In a driverless pallet truck, each of two lift levers swings on a 25 mm pin fixed in the chassis, and this plate holds the pin's inner end. Measured from the front face of the upright rear wall and the top of the floor plate, the pin's axis lies 91 mm ahead and 40 mm up. A partner plate holds the other end across a 32 mm gap, in which the lever moves. The pin is pushed in by hand from this side; a notch in its head, centred 19.5 mm from the axis, takes an M6 screw head that stops it turning. The pin pulls upward with up to 10 kN, or 14 kN in an overload, shared by both plates. The drive unit's carrier lies 248 mm above the floor plate. The hall is dry, and 400 are needed a year.

The plate has to bring an upward pull into the floor and the wall, so it is a gusset with two welded edges: 158 mm along the floor and 174 mm up the wall. Between them the outline slopes back, since metal in the far upper corner would carry little.

It is laser cut from 10 mm S355. Half the overload, 7 kN, bears on the hole with 7,000/(25 × 10) = 28 MPa, so thickness is set by welding and stiffness rather than strength. The pull bears on the hole's upper side, where 48 mm of plate remains to the sloping edge; below the hole 27.5 mm remains.

Welding pulls plates out of line, and a hand-fitted pin would then jam. The 25 mm hole is therefore reamed together with the partner plate's after welding. An M6 thread beside it, level with the pin, takes the locking screw. The top stays 74 mm under the drive's carrier.

CAD program (CadQuery, mm):

```python
"""Frame web.

Drawn from the truck's datum, with ahead as -y and up as +z: the rear wall's front face is y = -242, the floor plate's top z = 61.
"""

import cadquery as cq

BACK_Y = -242  # inner face of the rear wall
FLOOR_Z, FLOOR_T = 46, 15
FLOOR_TOP = FLOOR_Z + FLOOR_T
WEB_T = 10
WEB_TOP = 235
LIFT = 120
CRANK = (-190, 41)
LEVER_REACH = 143
ANCHOR = (CRANK[0] - LEVER_REACH, CRANK[1] + LIFT / 2)
PIN_D = 25  # the pin that the lift lever swings on
LOCK_OFFSET = 7


def lock_screw(spot, d):
    """Where the M6 screw stands that keeps a slip pin from turning."""
    return spot[0] + d / 2 + LOCK_OFFSET, spot[1]


web = (
    cq.Workplane("YZ")
    .polyline([(BACK_Y, FLOOR_TOP), (-400, FLOOR_TOP), (-385, 135), (-280, WEB_TOP), (BACK_Y, WEB_TOP)])
    .close()
    .moveTo(*ANCHOR)
    .circle(PIN_D / 2)
    .moveTo(*lock_screw(ANCHOR, PIN_D))
    .circle(6 / 2)
    .extrude(WEB_T)
    .edges(cq.selectors.NearestToPointSelector((WEB_T / 2, -385, 135)))
    .fillet(20)
    .edges(cq.selectors.NearestToPointSelector((WEB_T / 2, -280, WEB_TOP)))
    .fillet(10)
)

result = web
```
